The shaft of a quadcopter's outrunner motor carries the rotor and a 5-inch propeller. Heights are from the motor's mounting face.

- Bearings with a 4 mm bore span 2 to 6 mm and 10.5 to 14.5 mm. Their inner rings are 5.6 mm across; nothing may rub on the shields.
- An O-ring of 1 mm cord under the lower bearing is to be squeezed to 0.75 mm by a washer, to preload both.
- The rotor's aluminium hub has a 5 mm bore, from 16.3 to 19.5 mm, and is fixed to the shaft.
- The propeller sits on the hub: 8 mm high, 5.1 mm bore. A standard M5 lock nut, 7.1 mm high, clamps it.
- The rotor must lift out after one screw is undone from below.
- 15 N upward, 28,500 rpm, and crashes. 800 a year.

Crashes bend shafts and bearings wear them, so I use stainless steel 420: turned from both ends, hardened, then ground where the bearings and the hub sit.

The journal is 3.99 mm, which slides in the bearings, so the rotor comes out by hand. A 5.4 mm step rests on the upper inner ring alone. The 7 mm collar begins 0.5 mm higher, clear of the shields, and carries the hub. Above it a 5.03 mm seat presses into the hub.

The M5 thread starts inside the propeller, 4 mm above its seat, and ends level with the nut's top at 34.6 mm, so it runs through the whole nut but for its 0.6 mm end chamfer.

The lower end stops at 1.25 mm. A washer drawn against it leaves 0.75 mm for the O-ring, so that face is held to 0.03 mm. An M2.5 thread 5.5 mm deep takes the screw. Around it, 7.6 mm² of steel carries the 15 N at 2 MPa.

The part in CadQuery (millimetres):

```python
"""Shaft."""

import cadquery as cq

TUBE_TOP = 14.5
BEARING_BORE = 4
BEARING_W = 4
JOURNAL_D = BEARING_BORE - 0.01
BEARING_Z = (2, TUBE_TOP - BEARING_W)
BELL_CEILING = 16.3
PROP_SEAT = 19.5
SHAFT_D = 5
SHAFT_PRESS = 0.03
SHAFT_TOP = 34.6
COLLAR_D, COLLAR_Z, SPIGOT_D = 7, 15, 5.4
ORING_SQUEEZED = 0.75
SHAFT_END = BEARING_Z[0] - ORING_SQUEEZED
END_THREAD, END_PITCH, END_TAP_DEPTH, END_DRILL_DEPTH = 2.5, 0.45, 5.5, 7


def turned(profile):
    """Revolves a profile of (radius, height) about z."""
    return cq.Workplane("XZ").polyline(profile).close().revolve(360, (0, 0), (0, 1))


journal, seat = JOURNAL_D / 2, (SHAFT_D + SHAFT_PRESS) / 2
shaft = turned([(0, SHAFT_END), (journal - 0.2, SHAFT_END), (journal, SHAFT_END + 0.2), (journal, TUBE_TOP), (SPIGOT_D / 2, TUBE_TOP), (SPIGOT_D / 2, COLLAR_Z), (COLLAR_D / 2, COLLAR_Z),
                (COLLAR_D / 2, BELL_CEILING), (seat, BELL_CEILING), (seat, PROP_SEAT), (SHAFT_D / 2, PROP_SEAT), (SHAFT_D / 2, SHAFT_TOP - 0.6), (SHAFT_D / 2 - 0.6, SHAFT_TOP), (0, SHAFT_TOP)])

end = cq.Workplane("XY", origin=(0, 0, SHAFT_END))
shaft = shaft.cut(end.circle(END_THREAD / 2).extrude(END_TAP_DEPTH))
shaft = shaft.cut(end.circle((END_THREAD - END_PITCH) / 2).extrude(END_DRILL_DEPTH))

result = shaft
```
